The rear bearing of a servo motor sits in an aluminium bracket and fixes the shaft lengthwise. Something must hold its outer ring in the seat. Heights are above the bracket's rear face, radii from the shaft's axis.

- Outer ring: 22 mm outside, its flat face reaching in to 18.1 mm. It stands 0.02 to 0.14 mm above the bracket, depending on the ring's width tolerance.
- Push on the ring, out of the seat: 79 N.
- Bracket: three tapped M2.5 holes at radius 14.5 mm, at 0, 120 and 240°.
- A hub 10.4 mm across turns in the middle at up to 5,000 rpm.
- The encoder's base surrounds the part. It comes in to radius 13.1 mm at 60, 180 and 300°, and leaves 18.7 mm at the screws. An LED hangs 2.2 mm above the bracket, and the walls of its holder come down to 2 mm.
- 20,000 a year.

A flat plate does this job within 2 mm of height. It is pierced and blanked from 1.2 mm spring steel in a progressive die, then coated with zinc flake against rust.

The plate has to press on the ring whatever the ring's width. Since the ring always stands a little proud, the plate meets it first and bends slightly as the screws are tightened. Spring steel takes that bending without a permanent set. Each screw sees about a third of the 79 N push.

The 19 mm bore covers 1.5 mm of the outer ring all round, stays off the shield, and clears the hub by 4.3 mm. The outline is a triangle with its corners cut by a 36.4 mm circle. The corners carry the 2.9 mm screw holes. The flats lie 12.6 mm from the axis, where the encoder's base comes closest, and leave a web 3.1 mm wide beside the bore.

The model, in FreeCAD:

```python
"""Bearing keeper. z = 0 is a face of the plate, not the bracket's rear face; either face may lie on the ring."""

import math
import FreeCAD as App
import Part
from FreeCAD import Vector

CLEARANCE = {2: 2.4, 2.5: 2.9, 3: 3.4}
SHOULDER_D = 19
KEEPER_T, KEEPER_D, KEEPER_FLAT = 1.2, 36.4, 12.6
KEEPER_SCREW_R = 14.5
KEEPER_ANGLES = (0, 120, 240)


def polar(radius, angle):
    return radius * math.cos(math.radians(angle)), radius * math.sin(math.radians(angle))


KEEPER_SCREWS = [polar(KEEPER_SCREW_R, a) for a in KEEPER_ANGLES]

# A triangle's corners lie twice as far out as its flats
corners = [Vector(*polar(2 * KEEPER_FLAT, a)) for a in KEEPER_ANGLES]
triangle = Part.Face(Part.makePolygon(corners + corners[:1])).extrude(Vector(0, 0, KEEPER_T))

# The disc's seam is turned to a flat, where the triangle cuts it away
disc = Part.makeCylinder(KEEPER_D / 2, KEEPER_T).rotated(Vector(0, 0, 0), Vector(0, 0, 1), 180)
keeper = disc.common(triangle)
keeper = keeper.makeFillet(1.5, [e for e in keeper.Edges if e.BoundBox.ZLength > KEEPER_T / 2])

holes = [Part.makeCylinder(SHOULDER_D / 2, KEEPER_T)]
for x, y in KEEPER_SCREWS:
    holes.append(Part.makeCylinder(CLEARANCE[2.5] / 2, KEEPER_T, Vector(x, y, 0)))
keeper = keeper.cut(holes)

result = keeper
Part.show(result)
```
